A torch lifter's fixed cover has two long slots, and something must travel with the slide to keep sparks out of them.

Heights are from the lower end of the lifter's base. The slots run from 4 to 416 mm. Felt wipers cross the cover at −6 to 4 and at 416 to 426; they should stay covered at every position. The slide's centre moves from 85 to 335. The part sits between the slide's two ears and the torch plate, held by M6 screws at x = ±56.5 and 36 mm above and below the slide's centre. The ears' front face is 4 mm ahead of the cover, and the felt is 5 mm thick when free.

Over its side sheets the lifter is 134 mm wide. Sparks also come from the sides. Quantity: 40 a year.

Travel sets the length. With the slide at 335 the sheet must still reach down to −6, and at 85 up to 426: 341 mm from centre both ways. I make it 345, so 690 mm in all, with 4 mm to spare at each end.

It is one 2 mm S235 sheet, laser-cut, folded and powder-coated. Flat against the ears, it squeezes the felt by 1 mm, enough to wipe without much drag.

Both long edges fold back, for an overall depth of 20 mm. They lap round the lifter's sides against sideways sparks and stiffen the ends that overhang the slide. Inside width is 136 mm, which clears the 134 mm body by 1 mm each side.

Four 6.6 mm holes let the torch plate's own screws clamp it.

CAD program (CadQuery, mm):

```python
"""Lifter shutter. Rides on the slide, and laps round the side sheets.

z = 0 is the slide's centre, not the lower end of the lifter's base; y = 0 is the face on the slide's ears, and +y points to the torch plate.
"""

import cadquery as cq

LIGHT_SHEET = 2
SEAM = 2  # play over the lifter's side sheets, 1 on each side


def grid(xs, ys):
    return [(x, y) for x in xs for y in ys]


def pair(distance, middle=0):
    return (middle - distance / 2, middle + distance / 2)


CLEAR = {3: 3.4, 4: 4.5, 5: 5.5, 6: 6.6, 8: 9, 10: 11, 12: 13.5, 16: 17.5, 20: 22}
LIFT_WIDE = 130
SHUTTER = (LIFT_WIDE + 4 * LIGHT_SHEET + SEAM, 20)
SHUTTER_Z = (-345, 345)
TORCH_PLATE_SCREWS = grid(pair(113), pair(72))


def block(wide, back, radius):
    """A block from the shutter's open side to y = back, with its two back edges rounded."""
    return (
        cq.Workplane("XY", origin=(0, deep, SHUTTER_Z[0]))
        .box(wide, back - deep, SHUTTER_Z[1] - SHUTTER_Z[0], centered=(True, False, False))
        .edges("|Z and >Y")
        .fillet(radius)
    )


deep = LIGHT_SHEET - SHUTTER[1]
part = block(SHUTTER[0], LIGHT_SHEET, 2 * LIGHT_SHEET).cut(
    block(SHUTTER[0] - 2 * LIGHT_SHEET, 0, LIGHT_SHEET)
)
screw_holes = (
    cq.Workplane("XZ")
    .pushPoints(TORCH_PLATE_SCREWS)
    .circle(CLEAR[6] / 2)
    .extrude(-LIGHT_SHEET)
)

result = part.cut(screw_holes)
```
